Design the fixed base of a drone's outrunner motor. It carries the stator and both shaft bearings. Heights count from its underside, on the motor's axis.

- Below: a flat box roof 52 mm wide, with four M4 screws from beneath on a 28 mm square.
- Stator: its 3 mm web seats at 11 mm, round a 32 mm centre, with four M3 screws at 20.5 mm radius. Its coils start at 63 mm diameter and hang down to 7.2 mm.
- The turning magnet ring, 94 mm outside, starts at 9 mm.
- Bearings 12 x 24 x 6: the lower at 6 to 12 mm takes 150 N of upward thrust; the upper at 33 to 39 mm must float on a wave spring 1.2 mm high when pressed.
- Three 3.4 mm phase wires come in side by side from one edge.
- The rotor draws cooling air up through the base.
- Spray and dust; 2,000 a year.

Everything here depends on two bearing seats in line, so the base is turned from 6061 bar: a disc with a tower. The second side is turned in a collet on the tower.

The lower seat opens from below and ends in a shoulder above the bearing, so upward thrust presses the bearing home. It is bored 23.99 mm for a press fit. The upper seat is 24.02 mm, which lets its bearing slide on the spring. The tower is 32 mm outside, centres the stator and leaves 4 mm of wall round the upper seat.

A 50 mm boss lifts the stator to 11 mm and gives the M4 and M3 threads their depth. Outside it the disc stops at 6.5 mm, 0.7 mm under the coils.

Twelve 13 mm holes let air through. They break out through the disc's sloping edge, so those over the box still breathe from the side. One is milled open to the rim, 11 mm wide, for the three wires.

The model, in OpenSCAD:

```openscad
// Motor base. The origin is on the motor's axis, 42 mm below the underside that the brief's heights count from.

$fn = 96;
eps = 0.01;

BOX_TOP = 42;
MOTOR_SCREWS = [for (x = [-14, 14], y = [-14, 14]) [x, y]];
STATOR_SEAT = 53;
STATOR_BOLTS = 20.5;
BEARING_D = 24;
BEARING_W = 6;
BEARING_Z = [48, 75];
BEARING_SEAT = BEARING_D - 0.01;  // M7
SLIDING_SEAT = BEARING_D + 0.02;  // G7
WAVE_SPRING = [23.6, 19.8, 0.3, 1.2];  // outside, bore, thickness, and its height as pressed; free it is 2.1 high
SPRING_SEAT = BEARING_Z[1] - WAVE_SPRING[3];
BASE_TOP = 48.5;
BOSS_D = 50;
TOWER_D = 32;
TOWER_BORE = 20;
TOWER_TOP = BEARING_Z[1] + BEARING_W;
BASE_VENTS = 12;
BASE_VENT_AT = 35;
BASE_VENT_D = 13;
BASE_NOTCH = 11;

// rows of [diameter, place along the axis]
BASE_LOWER = [[78, BOX_TOP], [90, BASE_TOP - 1.5], [90, BASE_TOP]];
BASE_UPPER = [
    [BOSS_D, BASE_TOP], [BOSS_D, STATOR_SEAT],
    [TOWER_D, STATOR_SEAT], [TOWER_D, TOWER_TOP - 0.5], [TOWER_D - 1, TOWER_TOP]
];
BASE_SEAT_UPPER = [
    [SLIDING_SEAT + 0.8, TOWER_TOP], [SLIDING_SEAT, TOWER_TOP - 0.4],
    [SLIDING_SEAT, SPRING_SEAT], [TOWER_BORE, SPRING_SEAT]
];
BASE_SEAT_LOWER = [
    [TOWER_BORE, BEARING_Z[0] + BEARING_W], [BEARING_SEAT, BEARING_Z[0] + BEARING_W],
    [BEARING_SEAT, BOX_TOP + 0.4], [BEARING_SEAT + 0.8, BOX_TOP]
];

STATOR_SCREWS = [for (a = [0, 90, 180, 270]) polar(STATOR_BOLTS, a)];
BASE_VENT_HOLES = [for (k = [0 : BASE_VENTS - 1]) polar(BASE_VENT_AT, 180 + k * 360 / BASE_VENTS)];

function polar(radius, degrees) = [radius * cos(degrees), radius * sin(degrees)];

// A turned piece, from rows of [diameter, place along the axis].
module turned(rows) {
    rotate_extrude($fn = 192)
        polygon([for (row = rows) [row[0] / 2, row[1]]]);
}

// What a list of holes takes away, from the underside up.
module drilled(places, d, depth) {
    for (at = places)
        translate([at[0], at[1], BOX_TOP - eps])
            cylinder(d = d, h = depth + 2 * eps);
}

module base() {
    difference() {
        turned(concat(BASE_LOWER, BASE_UPPER, BASE_SEAT_UPPER, BASE_SEAT_LOWER));

        drilled(MOTOR_SCREWS, 4, STATOR_SEAT - BOX_TOP);
        drilled(STATOR_SCREWS, 3, STATOR_SEAT - BOX_TOP);
        drilled(BASE_VENT_HOLES, BASE_VENT_D, BASE_TOP - BOX_TOP);

        // the phase wires' way
        translate([-BASE_VENT_AT - 20, -BASE_NOTCH / 2, BOX_TOP - eps])
            cube([20, BASE_NOTCH, BASE_TOP - BOX_TOP + 2 * eps]);
    }
}

base();
```
